- Carries a microscope's left fine-focus knob and drives the first of its reduction gears.
- Datum: the end face of the 5 mm fine shaft, which has a 2.47 mm bore about 9 mm deep. The part continues that shaft outward.
- From 0.8 to 7.1 mm, two gear wheels turn beside it and come within 1.72 mm of its axis.
- Driven wheel: 37 teeth, module 0.4, 20°, shift -0.3, from 7.4 to 10.4 mm, with its axis 9.4 mm away. The ratio is 10 to 37.
- Coarse knob's end wall: a 3.3 mm hole, from 13.5 to 16 mm.
- Fine knob: a 2.97 mm bore from 16.5 mm, ending at 24.5 mm.
- Turning takes about 5 N mm (estimate). With the far knob held, a hard fingertip twist puts 200 N mm through the part.
- Greased, indoors. 20,000 a year.

Two wheels pass 1.72 mm from the axis, so nothing there can be thicker than 3.4 mm. The 5 mm shaft has to end before them, and this thinner piece goes on from it: 3 mm in diameter, clearing the wheels by 0.22 mm.

It is turned from free-cutting steel, then hobbed. The ten teeth of module 0.4 are shifted +0.3, which lessens undercut and leaves a root diameter of 3.24 mm. The 3 mm stem is thinner than that, so the hob runs out freely on both sides. The teeth are 3.4 mm wide and overlap the driven wheel at both faces.

A 2.5 mm spigot, 6.5 mm long, presses into the shaft, and the step to 3 mm stops it at the right depth. This is the weakest section: 16 x 200 / (π x 2.5³) = 65 MPa under the hard twist, which the steel takes easily.

The outer end is pressed into the knob until it bottoms, and is chamfered to start straight.

Both pressed ends are knurled on the lathe. Left plain, they wouldn't do: the spigot is 0.03 mm over its bore, 1.2% of its diameter, which would strain plain steel far past yield; in the ABS knob, a plain end could creep loose. The spigot and the last 8 mm of the outer end get a straight knurl 0.1 mm deep, with a pitch of 0.3 mm, 2.5 and 3 mm over the crests, so that only the crests give way. That leaves the spigot a core of 2.3 mm, and 84 MPa under the hard twist, which is still easy.

The model, in FreeCAD:

```python
"""Fine pinion. z points outward along its axis; the end face of the 5 mm shaft is at z = 30.5."""

import FreeCAD as App
import Part
from FreeCAD import Vector
from math import acos, cos, degrees, pi, radians, sin, tan


def polar(r, angle, z=0):
    return Vector(r * cos(radians(angle)), r * sin(radians(angle)), z)


BACKLASH = 0.05
STEP_DOWN = 0.5  # the knurled spigot is this much thinner than the 3 mm stem, whose shoulder ends the pressing
KNURL_DEEP, KNURL_PITCH = 0.1, 0.3  # on both pressed ends, so that only the crests give way
FINE_MODULE = 0.4
SMALL = 10
SHIFT = 0.3
WHEELS = (37.9, 34.6, 31.3)


def gear(module, teeth, shift=0):
    """The outline of an involute gear of 20 degrees, with a tooth at the angle 0."""
    r, pressure = module * teeth / 2, radians(20)
    base, root, tip = r * cos(pressure), r - module * (1.25 - shift), r + module * (1 + shift)
    foot, thick = max(base, root), module * (pi / 2 + 2 * shift * tan(pressure)) - BACKLASH

    def flank(radius, tooth, side):
        roll = acos(min(base / radius, 1))
        return polar(radius, 360 * tooth / teeth + side * degrees(thick / 2 / r + tan(pressure) - pressure - tan(roll) + roll))

    edges = []
    for k in range(teeth):
        if foot > root:
            edges.append(Part.makeLine(flank(root, k, -1), flank(foot, k, -1)))
        edges.append(Part.Arc(*[flank(radius, k, -1) for radius in (foot, (foot + tip) / 2, tip)]).toShape())
        edges.append(Part.makeLine(flank(tip, k, -1), flank(tip, k, 1)))
        edges.append(Part.Arc(*[flank(radius, k, 1) for radius in (tip, (foot + tip) / 2, foot)]).toShape())
        if foot > root:
            edges.append(Part.makeLine(flank(foot, k, 1), flank(root, k, 1)))
        edges.append(Part.makeLine(flank(root, k, 1), flank(root, k + 1, -1)))
    return Part.Face(Part.Wire(edges))


def knurled(shape, d, start, end):
    """Cuts a straight knurl of V grooves, d over its crests."""
    count = round(pi * d / KNURL_PITCH)
    half, outside = 150 / count, d / 2 + 0.03
    grooves = []
    for k in range(count):
        angle = 360 * (k + 0.5) / count
        corners = [polar(d / 2 - KNURL_DEEP, angle, start), polar(outside, angle - half, start), polar(outside, angle + half, start)]
        grooves.append(Part.Face(Part.makePolygon([*corners, corners[0]])).extrude(Vector(0, 0, end - start)))
    return shape.cut(grooves)


PIN_SEAT = 3 - STEP_DOWN
FINE_TIP = 55

lead = Part.makeCone((PIN_SEAT - 0.5) / 2, PIN_SEAT / 2, 0.5, Vector(0, 0, 24))
seat = Part.makeCylinder(PIN_SEAT / 2, 6, Vector(0, 0, 24.5))
journal = Part.makeCylinder(3 / 2, FINE_TIP - 0.3 - 30.5, Vector(0, 0, 30.5))
tip = Part.makeCone(3 / 2, 2.6 / 2, 0.3, Vector(0, 0, FINE_TIP - 0.3))

teeth = gear(FINE_MODULE, SMALL, SHIFT).extrude(Vector(0, 0, 3.4))
teeth.translate(Vector(0, 0, WHEELS[0] - 0.1))

spigot = knurled(lead.fuse(seat), PIN_SEAT, 24, 31)  # up to the shoulder
stem = knurled(journal.fuse(tip), 3, FINE_TIP - 8, FINE_TIP)  # as far as the knob's bore reaches

pinion = stem.multiFuse([spigot, teeth]).removeSplitter()

result = pinion
Part.show(result)
```
